Slotted photo sensors along a linear axis must see where the slider is, so the slider needs a flag that passes through their slots. Taking the axis's centre line and mounting face as datum, the flag is fixed to the table's side face, 26.5 mm out, by two M2 threads 4 mm apart and 52.5 mm up, and the sensor slots lie 32 mm out, are 3 mm wide, have their floor 11 mm up and are open at the top, 16.5 mm up; the axis's body reaches 27 mm out up to a height of 20 mm. Once a limit sensor has tripped, the slider can run on by 8 mm and then press 1.6 mm into a bumper, and the sensor must stay dark all that way. It moves at 500 mm/s in a dry shop with chips, and 200 are made a year.

A thin blade with one offset is a job for laser and press brake. Stainless 304 needs no coating, which would add thickness in the slot.

The sheet is 1 mm thick, so it has 1 mm of air on each side in the 3 mm slot. From the table's face it drops straight, steps outward by 5 mm at 45 degrees, and drops again to 12 mm above the mounting face. There it hangs 4.5 mm deep in the slot and stays 1 mm off its floor. The step lies between 42 and 37 mm up, well above the body's edge.

The width follows from the overrun: 8 + 1.6 = 9.6 mm must stay dark, and the flag is 14 mm wide. The two holes are 2.4 mm, for M2 screws. Fine setting is left to the sensors.

CAD program (build123d, mm):

```python
"""X flag."""

from collections import namedtuple
from build123d import *

PITCH = {2: 0.4, 2.5: 0.45, 3: 0.5, 4: 0.7, 5: 0.8}  # ISO 261 coarse threads
CLEAR = {2: 2.4, 2.5: 2.9, 3: 3.4, 4: 4.5, 5: 5.5}  # ISO 273 medium holes
SINK = 2.24  # ISO 10642 head over thread diameter
REAM_STOCK, REAM_ROOM = 0.2, 0.6  # a reamed hole is drilled this much smaller and, if blind, deeper
SLOT_ROOM = 0.6  # the second dowel of a pair lies in a slot this much longer than wide
EDGE_BREAK = 0.3  # on cut edges, and as the lead-in of dowel holes
SIDE_WALL = 2
LIP = 3
COVER_FOOT = 2
RAIL_GROOVE, CREST_R = 0.5, 2.2
RAIL_ROOM = 0.3  # the rail is pushed against one shoulder of its groove, and the other stands clear
TONGUE_L = 7
FOOT_L = 28
IDLE_DEPTH = 5
BUMPER_T = 5
STRIP_T = 0.1  # full hard with rounded edges, which endures 550 MPa: a pass bends it from +375 to -140 MPa
TABLE_GAP = 0.5
NECK_GROOVE = 0.6
PAD_H = 3.5
SKIRT = 1.5
ROLLER_D = 4
ROLLER_PLAY = 0.4
RIB_WALL = 0.8  # round the duct in the rib that the guide blocks' end faces seal against
NUT_FLANGE_T = 8
FLAG_HOLES = (4, 8)
FLAG_W, FLAG_T, FLAG_R, FLAG_TIP = 14, 1, 1, 12  # wide enough to keep a limit dark up to the bumper
FLAG_X = sum(FLAG_HOLES) / 2
SENSOR_W = 10
HOME_STEP = 45
TRIP_MARGIN = 1  # from the end of the stroke to the limit's trip point


class Module:
    """The sizes of one linear module, and those that follow from them."""

    def __init__(m, **sizes):
        vars(m).update(sizes)
        m.channel = m.narrow - 2 * SIDE_WALL
        m.floor = m.seat + RAIL_GROOVE
        m.groove = (-m.rail[1] / 2, m.rail[1] / 2 + RAIL_ROOM)
        m.span, m.deck = m.length - m.end_plate, m.ledge - COVER_FOOT
        m.clamp_x = m.clamp_l / 2 + 0.3
        m.trough = max(m.channel, m.block[1] + 1)
        m.travel = m.stroke + 2 * (TRIP_MARGIN + m.overrun)
        m.first, m.last = (m.span - m.travel) / 2, (m.span + m.travel) / 2
        m.reach = m.first - TONGUE_L - BUMPER_T
        m.nut_x, m.nut_end = NUT_FLANGE_T - m.reach, m.nut_l - m.reach
        m.nut_port = m.nut / 2 + 2.5
        m.rib_t = m.duct + 2 * RIB_WALL
        m.rib = (m.rib_x - m.rib_t / 2, m.rib_x + m.rib_t / 2)
        m.blocks = [m.rib_x + side * (m.rib_t + m.block[0]) / 2 for side in m.block_sides]
        m.belly_end = min(m.rib[0], m.blocks[0] - m.block[0] / 2 - 0.5)
        m.rail_x = TONGUE_L + FOOT_L + 1
        m.sole_x = m.undercut - TONGUE_L + 4.5
        m.block_top = m.seat + m.block[2]
        m.belly = m.seat + m.rail[2] + 0.5
        m.shoulder, m.ridge = m.top - LIP - 1, m.top - LIP / 2
        m.notch_z = m.block_top + m.block_screw - 2.5  # all that a miniature block's shallow M3 holes take
        m.neck, m.neck_top = m.slot - 1, m.top + TABLE_GAP + NECK_GROOVE
        m.crest, m.tongue_top = m.slot - 0.4, m.top - LIP - CREST_R
        m.throat = m.strip + 1
        m.web, m.web_top = m.lift_x - ROLLER_D / 2 - 1.5, m.top + m.rise - 0.4
        m.table_l, m.table_w, m.rib_top = m.middle - 1, 2 * m.tool[1] + m.pad_w, m.pads - PAD_H
        m.pad_end = min(m.middle / 2 - 1.2, m.tool[0] + 6)
        m.cover_w, m.cover_low, m.cover_top = m.table_w + 2 * SKIRT, m.top + 0.7, m.pads - 0.5
        m.ceiling, m.vault = m.top + m.rise + 0.8, m.lift_x + 1.5
        m.lift_z, m.lay_z = m.top + m.lift - ROLLER_D / 2, m.top + STRIP_T + ROLLER_PLAY + ROLLER_D / 2
        m.roller_l = m.throat - 2 * ROLLER_PLAY
        m.grease_z, m.flag_z = m.top + m.rise / 2 + 0.5, m.top + 5.5
        m.foot_y = m.channel / 2 - 4.5
        m.plate_low = m.deck + 0.1
        m.idle_x = m.span - TONGUE_L + IDLE_DEPTH
        near, far = m.first + FLAG_X - FLAG_W / 2 + m.overrun, m.last + FLAG_X + FLAG_W / 2 - m.overrun
        m.sensors = (near, near + HOME_STEP, far)


ADAPTER_T = 10
X_HEIGHT, X_START = 237, -268
X = Module(
    name="X", length=458, width=54, ledge=20, narrow=37, top=47, pads=62, axis=26, housing=56,
    strip=32, end_plate=10, clamp_l=9, clamp_y=8.5,
    slider=120, middle=74, cap_tip=37, cap_drop=2.2, cap_bevel=4.5, pad_w=8, tool=(22.5, 22.5), tool_thread=5, dowel=4,
    ledge_screws=(20, 122, 224, 326, 406), ledge_y=22.5,
    stroke=300, overrun=8, pose=276,
    mounts=range(40, 441, 100), mount_y=22, mount_thread=4, base_dowels=(60, 360), undercut=5,
    seat=6, rail=(408, 18, 7), rail_pitch=30, rail_sink=4.5,  # MGW9 rail
    block=(39.3, 30, 12), block_holes=(6, 10.5), block_sides=(-1, 1), block_screw=20, oil_drop=2.1, rib_x=17.8,  # two MGW9C blocks
    screw=12, lead=10, nut=24, nut_l=29, nut_flange=(32, 25), nut_holes=(12.5, 9), nut_thread=3,
    slot=24, rise=6, lift=5, arch=9.2, lift_x=28, lay_x=49, pin=40,
    neck_x=(-18.5, 11.5), neck_y=6, neck_thread=4, grease=2, grease_y=6, duct=2.8,
)
X_BACK = ADAPTER_T + X.pads
X.plane = Plane((X_START, X_BACK, X_HEIGHT), x_dir=(1, 0, 0), z_dir=(0, -1, 0))
RIGHT = (0, -1, 0)
CUT = Mode.SUBTRACT
STANDING = (Align.CENTER, Align.CENTER, Align.MIN)
Bore = namedtuple("Bore", "kind at way d depth thread through sink counter along", defaults=(0, True, 0, None, None))


def clearance(at, way, size, depth, sunk=False, counter=None):
    return Bore("drill", at, way, CLEAR[size], depth, sink=SINK * size * sunk, counter=counter)


def rod(at, way, d, length, mode=Mode.ADD):
    with Locations(Plane(at, z_dir=way)):
        Cylinder(d / 2, length, align=STANDING, mode=mode)


def funnel(at, way, mouth, d, depth=None):
    with Locations(Plane(at, z_dir=way)):
        Cone(mouth / 2, d / 2, depth or (mouth - d) / 2, align=STANDING, mode=CUT)


def dowel_slot(h):
    for width, depth, taper in ((h.d, h.depth, 0), (h.sink, EDGE_BREAK, 45)):
        with BuildSketch(Plane(h.at, x_dir=h.along, z_dir=h.way)) as outline:
            SlotCenterToCenter(SLOT_ROOM, width)
        extrude(outline.sketch, depth, taper=taper, mode=CUT)


def drill(*groups):
    for h in (h for group in groups for h in group):
        if h.kind == "slot":
            dowel_slot(h)
            continue
        rod(h.at, h.way, h.d - PITCH[h.d] if h.thread else h.d, h.depth, CUT)
        if h.thread:
            rod(h.at, h.way, h.d, h.thread, CUT)
        if h.kind == "ream" and not h.through:
            rod(h.at, h.way, h.d - REAM_STOCK, h.depth + REAM_ROOM, CUT)
        if h.sink:
            funnel(h.at, h.way, h.sink, h.d)
        if h.counter:
            rod(h.at, h.way, *h.counter, CUT)


def folded(plane, line, thickness, radius):
    """The section of a bent sheet round its middle line."""
    with BuildSketch(plane) as section:
        with BuildLine():
            FilletPolyline(*line, radius=radius + thickness / 2)
        trace(line_width=thickness)
    return section.sketch


def flag_line(m):
    near, far, knee = -(m.table_w + FLAG_T) / 2, -(m.width + SENSOR_W) / 2, m.top - 5
    return [(near, m.flag_z + 3), (near, knee), (far, knee + far - near), (far, FLAG_TIP)]


m = X

with BuildPart() as p:
    extrude(folded(Plane.YZ.offset(FLAG_X), flag_line(m), FLAG_T, FLAG_R), FLAG_W / 2, both=True)
    drill([clearance((x, -m.table_w / 2, m.flag_z), RIGHT, 2, FLAG_T) for x in FLAG_HOLES])

result = p.part
```
